Six push buttons on a robot's base release its brakes by hand. This part passes the finger's push from a rubber membrane outside to a small switch on a circuit board inside.

Levels are measured inwards from the cover's outer face, where the membrane lies.

- Well under the membrane: 16 mm across, its floor at 2 mm.
- Guide hole through that floor: 6 mm.
- Top of the switch: at 20 mm. It closes within 0.25 mm of travel and springs back.
- The switch's board: FR4, 46 mm wide and 1.6 mm thick, held by four screws at its corners, 122 mm apart along the row of buttons.
- At rest the switch must not be touched.
- A hard blow must end in the aluminium cover, not in the switch.
- The push is about 4 N, without lubrication, for years.
- The part must not fall through to the board.
- 600 a year.

Acetal slides dry on aluminium and does not corrode, so a pin turned from acetal rod suits the guide hole. Its stem is 5.9 mm, with 0.1 mm of play.

The length follows from the switch. At 19.7 mm the tip stops 0.3 mm short of it, so nothing presses at rest. A head 8 mm across keeps the pin from dropping through the hole, and gives the membrane a flat to push on.

The head's thickness does the protecting. At 1.1 mm it leaves 0.9 mm to the floor of the well: 0.3 mm of free play, 0.25 mm for the switch, 0.2 mm for the board and about 0.15 mm for tolerances. After that the head lands on the cover, which takes any harder blow. Near the screws, where the board is stiffest, some 20 N reach the switch before the head lands, which common board switches bear.

The board needs its share because it bends about 0.2 mm over its 122 mm span under 2 N on the switch. A head of 1.45 mm would leave only 0.55 mm, with nothing for the board or for tolerances, and a middle button might fail to release its brake.

The tip and the head's outer edge are chamfered 0.5 mm, to enter the hole and spare the rubber.

The model, in OpenSCAD:

```openscad
// Button plunger. z = 0 is the cover's outer face; inwards is -z, so the brief's levels are negative here.

$fn = 96;

PILOT_PLAY = 0.1;
LEAD_IN = 0.5;
PANEL_DEPTH = 58;
PANEL_WALL = 6;
STANDOFF = 12;

PLUNGER_HEAD = [8, 1.1];  // thin enough that the switch closes before the head lands, even where the board bends
PLUNGER_D = 6;
BOARD_SEAT = PANEL_DEPTH - PANEL_WALL - 7;
SWITCH_H = 5;
SWITCH_PLAY = 0.3;
PLUNGER_TIP = BOARD_SEAT - STANDOFF + SWITCH_H + SWITCH_PLAY - PANEL_DEPTH;
PLUNGER_R = (PLUNGER_D - PILOT_PLAY) / 2;
BUTTON_PLUNGER = [
    [0, PLUNGER_TIP],
    [PLUNGER_R - LEAD_IN, PLUNGER_TIP],
    [PLUNGER_R, PLUNGER_TIP + LEAD_IN],
    [PLUNGER_R, -PLUNGER_HEAD[1]],
    [PLUNGER_HEAD[0] / 2, -PLUNGER_HEAD[1]],
    [PLUNGER_HEAD[0] / 2, -LEAD_IN],
    [PLUNGER_HEAD[0] / 2 - LEAD_IN, 0],
    [0, 0]
];

rotate_extrude()
    polygon(BUTTON_PLUNGER);
```
